- Stiffens the plastic ear piece of a pair of spectacles. An optician bends it by hand to the wearer's ear, and it must keep that shape.
- Datum: the foot of a ferrule on the side's main wire; the base line runs from there back to the centre of a ring's bore.
- Ferrule: steel, socket 1.05 mm in bore and 3.3 mm deep, rising 17° from the base line, mouth 6.2 mm from the datum.
- Ring: 2.6 mm bore, 58.3 mm back.
- Ear: the top of the bend lies 65 mm back. The ear piece ends 88.4 mm back and 38.1 mm down.
- Plastic sleeve: 2.5 mm outside, 1.05 mm bore, pushed on warm from the rear; nothing else holds it. A closed tip, 8 mm long with a 4.3 mm deep socket, follows.
- Load: 0.6 N sideways at the tip.
- 40,000 a year.

Spring wire would fight the optician, and fully soft wire would lose its shape in use. Quarter-hard 316 stainless lies between them. At 1.0 mm it fits the bores. The tip is about 49 mm from the ring, so 0.6 N makes 29 N mm; the core alone would see 29 / 0.098 = 300 MPa, against a yield of some 500 MPa.

The wire is cut and bent on the wire bender. It leaves the ferrule along the socket, arches over on a 22 mm radius, runs through the ring and turns down by about 55° on an 11 mm radius. The bends are gentle enough for the warm sleeve to follow, and once it has cooled they keep it on.

Its front end stops 0.3 mm above the ferrule's floor and is welded in. Its rear end stops 4 mm short of the ear piece's end, so it reaches 4 mm into the tip.

The model, in OpenSCAD:

```openscad
// Core wire.

$fn = 96;

WIRE_ROOM = 0.3;
FERRULE_TO = 6.2;
FERRULE_SOCKET = 3.3;
EAR_ARCH = [10, 3];
EAR_BEND = [65, -0.45];
EAR_TIP = [88.4, -38.1];
EAR_RADII = [22, 11];
CORE_D = 1.0;
CORE_SHORT = 4;
ARC_STEP = 1; // degrees between the rings of a bend

function unit(v) = v / norm(v);
function heading(v) = atan2(v.y, v.x);

// The centre line of a wire that is bent in the XZ plane, as [[x, z], heading] stations.
function bent(corners, radii) =
    let (last = len(corners) - 1)
    [
        [corners[0], heading(corners[1] - corners[0])],
        for (i = [1 : last - 1])
            let (
                radius = radii[i - 1],
                from = heading(corners[i] - corners[i - 1]),
                turn = heading(corners[i + 1] - corners[i]) - from,
                side = sign(turn),
                reach = radius * tan(abs(turn) / 2),
                a = corners[i] - reach * [cos(from), sin(from)],
                centre = a + side * radius * [-sin(from), cos(from)],
                steps = ceil(abs(turn) / ARC_STEP)
            )
            for (k = [0 : steps])
                let (h = from + turn * k / steps)
                [centre + side * radius * [sin(h), -cos(h)], h],
        [corners[last], heading(corners[last] - corners[last - 1])]
    ];

// The ear piece's centre line, from start behind the ferrule's foot to short before the tip.
function ear_path(start, short) =
    bent([unit(EAR_ARCH) * start, EAR_ARCH, EAR_BEND,
          EAR_TIP - unit(EAR_TIP - EAR_BEND) * short], EAR_RADII);

function core_path() = ear_path(FERRULE_TO - FERRULE_SOCKET + WIRE_ROOM, CORE_SHORT);

// A round wire of diameter d along the path, with a ring of points across each station.
module sweep(path, d) {
    n = $fn;
    rings = len(path);
    points = [
        for (station = path)
            let (p = station[0], h = station[1])
            for (j = [0 : n - 1])
                let (y = d / 2 * cos(360 * j / n), up = d / 2 * sin(360 * j / n))
                [p.x - up * sin(h), y, p.y + up * cos(h)]
    ];
    faces = [
        [for (j = [0 : n - 1]) j],
        for (i = [0 : rings - 2], j = [0 : n - 1])
            let (next = (j + 1) % n)
            [i * n + j, (i + 1) * n + j, (i + 1) * n + next, i * n + next],
        [for (j = [n - 1 : -1 : 0]) (rings - 1) * n + j]
    ];
    polyhedron(points = points, faces = faces, convexity = 4);
}

path = core_path();
d = CORE_D;

sweep(path, d);
```
